The passenger of a solar model car is a loose table tennis ball, 40 mm in diameter and 2.7 g, and it needs a seat. The seat is glued to a flat deck, round a square plate that is already fixed there: 15.8 mm a side and 4.9 mm high with its studs, its middle being the datum. The ball must stay put while the car speeds up at about 0.6 m/s² and is carried about, but a pupil must be able to lift it out with two fingers. The deck's edge is 31.8 mm to the right of the datum, the next part on the deck is 40 mm ahead, and the ball's top may be at most 65 mm above the deck. One seat a year, as light as possible.

A tapered cup holds a ball without any clip. Inside, the wall widens to 40.4 mm at the mouth, so the ball wedges just below the rim with its middle 32.3 mm above the deck. The rim, at 34 mm, stands 1.7 mm above that middle, so the ball can't roll out. About 18 mm of it stays exposed for fingers, and its top is at 52 mm.

Resin printing suits a single thin shell, and the wall is only 0.8 mm to save weight. The floor has a 16.6 mm square window. It fits round the plate with 0.4 mm a side, which places the cup, and it lets air in and resin out while the cup is printed upright. For that the base must stand on supports: flat on the build plate the window would be shut, and suction would pull at the thin wall. The outside is 42 mm across at the mouth, well inside the deck's edge, and 36.5 at the base, with a 2 mm radius at the foot.

The model, in CadQuery:

```python
"""Cup."""

import math
import cadquery as cq

CUP_BASE_D, CUP_MOUTH_D, CUP_H, CUP_T, CUP_R = 36.5, 42, 34, 0.8, 2
CUP_WINDOW = 16.6  # square hole round the plate
CUP_TAPER = math.atan((CUP_MOUTH_D - CUP_BASE_D) / 2 / CUP_H)


def body(wall):
    return (
        cq.Workplane("XZ")
        .polyline([
            (0, wall),
            (CUP_BASE_D / 2 - wall + wall * math.tan(CUP_TAPER), wall),
            (CUP_MOUTH_D / 2 - wall, CUP_H),
            (0, CUP_H),
        ])
        .close()
        .revolve(360, (0, 0, 0), (0, 1, 0))
        .faces("<Z")
        .edges()
        .fillet(CUP_R - wall)
    )


cup = (
    body(0)
    .cut(body(CUP_T))
    .cut(cq.Workplane("XY").box(CUP_WINDOW, CUP_WINDOW, 4 * CUP_T))
)

result = cup
```
